Four upright pins keep a pallet shuttle's lifting frame in line as it rises 40 mm. Each hangs from a steel pad 10 thick and 50 wide, held by an M10 screw from above; the pad's hole is 13.5, so that the pin can be set to its bush before tightening. The bronze bush has a 25 mm bore and is 25 long. With the frame down, its top lies 31.5 below the pad's underside, and there is free room for 120 below the pad. When the shuttle hits its buffers, a pin may take 2.5 kN sideways. It must not jam when the frame bends slightly under load. 1200 pins are used a year.

The pin must still fill its bush with the frame raised, when the bush's lower end is 96.5 mm below the pad. I make it 105 long, at full diameter to 101, with a tapered tip that finds the bush during assembly.

Raised is also the worst case for bending. 2.5 kN over the 71.5 mm between pad and bush gives 179 N m, or 121 MPa in a 24.7 mm pin. C45 bar takes that without hardening.

The diameter leaves 0.3 mm of play in the bush, so a slightly bent frame doesn't bind.

A 35 mm collar, 6 thick, seats on the pad. It covers the oversize hole wherever the pin is set, and friction under it holds the setting. The M10 thread is 22 deep.

The pin is turned on a centre, parted off, then held in a collet to face the collar and cut the thread, so the seat is square to the pin. Oil protects the running surface.

The part in build123d (millimetres):

```python
"""Guide pin."""

import math
from build123d import *

PIN_D = 25
PIN_L = 105
PIN_PLAY = 0.3  # more than the frame bends under load
PIN_COLLAR = (35, 6)
PITCH = {3: 0.5, 4: 0.7, 5: 0.8, 6: 1, 8: 1.25, 10: 1.5, 12: 1.75}
HEAD = (Align.CENTER, Align.CENTER, Align.MAX)
CUT = Mode.SUBTRACT


def outline(corners, plane=Plane.XY):
    """A sketch through corners (u, v), or (u, v, radius) where they are round."""
    with BuildSketch(plane) as sketch:
        Polygon(*[c[:2] for c in corners], align=None)
        for u, v, radius in [c for c in corners if len(c) == 3]:
            fillet(sketch.vertices().sort_by_distance((u, v, 0))[0], radius)
    return sketch.sketch


def turn(profile, mode=Mode.ADD):
    """Revolves a half section (radius, z) about z."""
    revolve(outline(profile, Plane.XZ), Axis.Z, mode=mode)


def tap(d, depth):
    """A blind tapped hole at each current location, drilled three pitches deeper than its thread."""
    core, drilled = (d - PITCH[d]) / 2, depth + 3 * PITCH[d]
    Cylinder(d / 2, depth, align=HEAD, mode=CUT)
    Cylinder(core, drilled, align=HEAD, mode=CUT)
    with Locations((0, 0, -drilled)):
        Cone(0, core, core / math.tan(math.radians(59)), align=HEAD, mode=CUT)


def guide_pin_profile():
    """(radius, z) from the tip up; the collar seats on z = 0."""
    r, collar = (PIN_D - PIN_PLAY) / 2, PIN_COLLAR[0] / 2
    return [(r - 1.5, -PIN_L), (r, 4 - PIN_L), (r, -PIN_COLLAR[1]), (collar, -PIN_COLLAR[1]), (collar, 0)]


with BuildPart() as pin:
    turn([(0, -PIN_L), *guide_pin_profile(), (0, 0)])
    tap(10, 22)

result = pin.part
```
